Cooling air enters a patrol robot through an opening in its floor, 176 × 84 mm with 5 mm corners, and this grille holds the washable foam mat, 15 mm thick, in that opening. It sits against the floor's underside, about 125 mm above the road, on four M4 threads at ±60 and ±49 mm from the opening's centre. The fan draws about 16 l/s. Stones and spray come up from below, and a fitter takes the grille off each time he washes the mat. We need 50 a year.

Air has to get through, and foam and stones must not. A flat 2 mm plate of 5052, laser-cut, does both without bends, and stands up to salt.

Sixteen slots, 8 mm wide and 78 long at 11 mm pitch, cover nearly the whole opening and leave bars of 3 mm. They open about 9,760 mm², two thirds of the opening, so 16 l/s pass at only 1.6 m/s and the whole mat is used.

The plate is 186 × 108 mm. It laps the floor by 5 mm at the ends and by 12 along the sides, where the screws go, so they stay outside the mat. The screw holes are 4.5 mm. It is tumbled after cutting, because the slots' edges would otherwise cut fingers and foam.

The model, in FreeCAD:

```python
"""Filter grille. Comes off from below, and the mat with it."""

import FreeCAD as App
import Part
from FreeCAD import Vector

CLEAR = {3: 3.4, 4: 4.5, 5: 5.5, 6: 6.6, 8: 9}


def corners(x, y):
    return [(-x, -y), (-x, y), (x, -y), (x, y)]


FILTER_R = 5
FILTER_GRILLE, FILTER_SLOTS, FILTER_SCREWS = (186, 108, 2), (16, 11, 8, 78), corners(60, 49)  # the slots: count, pitch, wide, long

count, pitch, wide, long = FILTER_SLOTS
length, width, thick = FILTER_GRILLE

grille = Part.makeBox(length, width, thick, Vector(-length / 2, -width / 2, 0))
grille = grille.makeFillet(FILTER_R, [e for e in grille.Edges if e.BoundBox.ZLength > thick / 2])

r = wide / 2
y = long / 2 - r  # centres of the slot's round ends
slot = Part.Face(Part.Wire([
    Part.LineSegment(Vector(r, -y, 0), Vector(r, y, 0)).toShape(),
    Part.Arc(Vector(r, y, 0), Vector(0, y + r, 0), Vector(-r, y, 0)).toShape(),
    Part.LineSegment(Vector(-r, y, 0), Vector(-r, -y, 0)).toShape(),
    Part.Arc(Vector(-r, -y, 0), Vector(0, -y - r, 0), Vector(r, -y, 0)).toShape(),
])).extrude(Vector(0, 0, thick))

cuts = [slot.translated(Vector((i - (count - 1) / 2) * pitch, 0, 0)) for i in range(count)]
cuts += [Part.makeCylinder(CLEAR[4] / 2, thick, Vector(sx, sy, 0)) for sx, sy in FILTER_SCREWS]

result = grille.cut(cuts)
Part.show(result)
```
